Inside a small air pump, a rubber diaphragm is held to its connecting rod from the chamber side. This part does the holding.
- The rod has an 8 mm pad behind the rubber and a 3.6 mm spigot through it, whose end lies level with the front of the clamped rubber.
- A countersunk screw, 2 mm with a 4 mm head 1 mm deep, goes into the spigot.
- The chamber's end wall is 2.7 mm from the rubber's front at mid-stroke; the rod moves about 0.8 mm towards it, and rocks up to 4° each way between the ends of its stroke.
- The rubber flexes round this part's edge at about 2,800 strokes a minute and must not be cut.
- Load 3.5 N. 30,000 a year.

Space in the chamber sets the thickness. At 1.5 mm the plate's middle comes within about 0.4 mm of the end wall, and its rim, as the rod rocks, within about 0.3 mm. Little dead air is left between plate and wall, but round the plate there stays more air than one stroke moves. The 1.5 mm is also enough to sink the screw's 1 mm head and keep 0.5 mm beneath it.

The plate is 8 mm across to match the pad behind, and it seats on the spigot's end, so the screw can't overcrush the rubber. The edge facing the rubber has a 0.3 mm radius, because the web bends round it at every stroke. The tool parts where that radius ends, which keeps flash off it. Moulded acetal is smooth and strong enough for 3.5 N.

The model, in OpenSCAD:

```openscad
// Clamp plate.

$fn = 96;

PAD_D = 8;
PAD_H = 1.5;
EDGE_R = 0.3;
BORE_R = 1.05;
SINK_R = 2.05;
SINK_Z = 0.5;

steps = 24;

rotate_extrude()
    polygon(concat(
        [[BORE_R, 0]],
        [for (i = [0 : steps])
            let (a = -90 + 90 * i / steps)
            [PAD_D / 2 - EDGE_R + EDGE_R * cos(a), EDGE_R + EDGE_R * sin(a)]],
        [[PAD_D / 2, PAD_H], [SINK_R, PAD_H], [BORE_R, SINK_Z]]
    ));
```
